Four 2 × 2 mm resistor chips, soldered at x −14 and 11, y ±27 from the centre of a 51 × 59 mm ceramic plate, must all get the same gate signal from one pin. The pin's foot is a 1 mm wire lying along x 16 to 20.5 at y +27 or −27, depending on where the plate is used. Collector copper reaches |y| 24.5 and can stand 1200 V away from the gate; an emitter bar ends at x 21.5 and |y| 24.5. The signal peaks at about 2.5 A. The conductor is bonded to the ceramic in a furnace and lies under gel; 80,000 are needed a year.

One pin, on either side, has to reach resistors on both, so the conductor is a U round the outside of the other copper.

Its arms run along y ±27 and are 3 mm wide, which leaves 0.5 mm beside each resistor and 1 mm beside the pin's foot for solder. The web joining them at the right is 2 mm wide. At 0.3 mm thick it has 0.6 mm² for 2.5 A, or about 4 A/mm², so current does not set its width.

The U keeps 1 mm from the collector copper, the emitter bar and the ceramic's edge. Corners have 0.4 mm radii.

It is stamped from bare oxygen-free copper foil, which stands the bonding furnace. The web is nearly seven times as wide as the foil is thick, so it blanks cleanly, but a slender U needs a nest to keep its place until it is bonded.

The part in OpenSCAD (millimetres):

```openscad
// Gate track. A U round the outside of the collector and emitter copper.

$fn = 96;

SUB_W = 51;
SUB_L = 59;
FOIL_T = 0.3;
GAP = 1;  // between tracks, and from copper to the ceramic's edge
TRACK_R = 0.4;
LAND_W = 5.5;
STEM_W = 17;
ARM_W = 15;
THIN_W = 2;
FOIL_W = SUB_W - 2 * GAP;
FOIL_L = SUB_L - 2 * GAP;
FIELD_L = STEM_W + 2 * (GAP + ARM_W);
ROOT_X = LAND_W - FOIL_W / 2;
GATE_TRACK = [
    [FOIL_W / 2 - THIN_W, FIELD_L / 2 + GAP],
    [ROOT_X, FIELD_L / 2 + GAP],
    [ROOT_X, FOIL_L / 2],
    [FOIL_W / 2, FOIL_L / 2]
];

// A whole outline from its +y half.
function mirrored(half) = concat(
    [for (p = half) [p[0], -p[1]]],
    [for (i = [len(half) - 1 : -1 : 0]) half[i]]
);

// Rounds every corner, outer and inner.
module fillet(r) {
    offset(r = r) offset(delta = -r)
        offset(r = -r) offset(delta = r)
            children();
}

// stamped before bonding instead of etched after it
module copper(half) {
    linear_extrude(height = FOIL_T)
        fillet(TRACK_R)
            polygon(mirrored(half));
}

copper(GATE_TRACK);
```
